Power enters a vacuum's brush arm through a small pinion on the square end of the drive shaft. The square measures 2.1 mm across flats, and 2.8 mm of it lies in the pinion. The mating idler has 20 teeth of module 0.6, 20°, in glass-filled nylon, 13.2 mm from the shaft. Between the shaft's shoulder and the arm's cover there are 3.15 mm. The cover keeps the pinion on, so it must slide on by hand. It runs at 300 rpm in grease and must hold 243 N mm when the brush jams. Yearly need: 500,000.

The small square decides the material. At 243 N mm each of its four faces pushes with about 243 / (4 × 0.7) = 87 N on half its width. In a close fit that averages 30 MPa and peaks near 60 at the corners. With 0.12 mm of play the square first turns 3.4° and bears on its edges alone, so the real peak is several times higher. Steel yields there by a few micrometres and then holds. A plastic bore would creep and round out, so the pinion is steel.

Pressing and sintering gives the teeth and the square hole in one stroke, because both run straight through. The centre distance and the idler set 24 teeth of module 0.6.

The face is 3 mm, which leaves 0.15 mm of end play in the space given. The hole is 2.22 mm across, so the pinion slides on by hand, with 0.1 mm corner radii that clear the shaft's sharp edges. The body is left solid, without a web or lightening holes. The tooth load is 243 / 7.2 = 34 N, which is light for steel.

CAD program (CadQuery, mm):

```python
"""Arm pinion. Of steel, as its square would see 59 MPa even in a close fit when the brush stalls."""

import math
import cadquery as cq


def polar(radius, angle):
    return (radius * math.cos(math.radians(angle)), radius * math.sin(math.radians(angle)))


MODULE = 0.5
ARM_MODULE = 0.6
PRESSURE_ANGLE = 20
BACKLASH = 0.1
FACE = 3.0
ROOT_ROUND = 0.3
LONG_TIP = 0.1  # only for gears with profile shift; this pinion has none
ARM_PINION_TEETH = 24
PINION_SQUARE = 2.1
SQUARE_PLAY = 0.12


def root_radius(teeth, shift=0.0, module=MODULE):
    return module * (teeth / 2 - 1.25 + shift) - (LONG_TIP if shift > 0 else 0)


def tip_radius(teeth, shift=0.0, module=MODULE):
    return module * (teeth / 2 + 1 + shift) + (LONG_TIP if shift < 0 else 0)


def gear_outline(teeth, shift=0.0, module=MODULE):
    """Involute teeth with round roots, the first on +x, each thinned by half of the backlash."""
    alpha, pitch = math.radians(PRESSURE_ANGLE), module * teeth / 2
    root, tip, base = root_radius(teeth, shift, module), tip_radius(teeth, shift, module), pitch * math.cos(alpha)
    foot = root + ROOT_ROUND * module

    def half_tooth(radius):
        pressure = math.acos(min(base / radius, 1))
        at_pitch = (math.pi / 2 + 2 * shift * math.tan(alpha)) / teeth - BACKLASH / (4 * pitch)
        return math.degrees(at_pitch + math.tan(alpha) - alpha - math.tan(pressure) + pressure)

    radii = [foot + (tip - foot) * k / 5 for k in range(6)]
    step = 360 / teeth
    outline = cq.Workplane("XY").moveTo(*polar(foot, -half_tooth(foot)))
    for angle in (k * step for k in range(teeth)):
        rising = [polar(r, angle - half_tooth(r)) for r in radii]
        falling = [polar(r, angle + half_tooth(r)) for r in reversed(radii)]
        outline = (
            outline.spline(rising[1:], includeCurrent=True)
            .threePointArc(polar(tip, angle), falling[0])
            .spline(falling[1:], includeCurrent=True)
            .threePointArc(polar(root, angle + step / 2), polar(foot, angle + step - half_tooth(foot)))
        )
    return outline.close()


def square_hole():
    side = PINION_SQUARE + SQUARE_PLAY
    return cq.Workplane("XY").rect(side, side).extrude(FACE).edges("|Z").fillet(0.1)


result = gear_outline(ARM_PINION_TEETH, module=ARM_MODULE).extrude(FACE).cut(square_hole())
```
